The rear end of a trainer's pedal bar rides on a crank pin. This piece joins the two. Datum: the bar's middle plane; outward is away from the crank.

- Bar: mild steel flat oval tube, 60 wide along the pin's axis and 30 high, to be welded on.
- Bearing: self-aligning, 17 x 40 x 16, centred on the datum. It goes in from outside and must not work out.
- The pin is 24 thick inboard of the bearing and may tilt slightly in use. Outboard, a 21 mm washer and a bolt head stand 6.4 beyond the bearing.
- The rotating crank disc is 67 mm inboard; keep 25 from it.
- Load 760 N, across the pin, turning once a stride.
- A soft plug will close the outer end.
- Two per machine, 20,000 a year.

A tube across the bar's end is the simplest housing. I turn it from mild steel tube, 48 outside and 78 long, so it stands 9 mm out at each side of the bar and the weld can run right round the notched end. Its inner end is 28 mm from the disc.

The bearing's seat is 39.99, a light press, and is bored only after welding, since the heat would pull it out of round. A shoulder with a 34 mm bore stops the bearing inboard and leaves 5 mm round the 24 mm pin, enough for it to tilt.

Outboard, a 1.85 mm groove, 42.5 across, takes a standard 40 mm circlip. Beyond it the bore opens to 40.5, so the bearing slides freely up to its seat, and the same bore takes the plug. The wall is 2.75 at the groove, its thinnest. All the diameters are concentric, so one chucking turns the blank.

The model, in OpenSCAD:

```openscad
// Bar sleeve.

$fn = 96;

SLEEVE_D = 48;
SLEEVE_L = 78;
PIN_BEARING_W = 16;
TIGHT = 0.01;

SEAT_END = PIN_BEARING_W / 2;
SLEEVE = [
    [17, -SLEEVE_L / 2],
    [SLEEVE_D / 2, -SLEEVE_L / 2],
    [SLEEVE_D / 2, SLEEVE_L / 2],
    [20.25, SLEEVE_L / 2],
    [20.25, SEAT_END + 1.85],
    [21.25, SEAT_END + 1.85],
    [21.25, SEAT_END],
    [20 - TIGHT / 2, SEAT_END],
    [20 - TIGHT / 2, -SEAT_END],
    [17, -SEAT_END],
];  // a 2203 and its DIN 472 circlip

module bar_sleeve() {
    rotate_extrude()
        polygon(SLEEVE);
}

bar_sleeve();
```
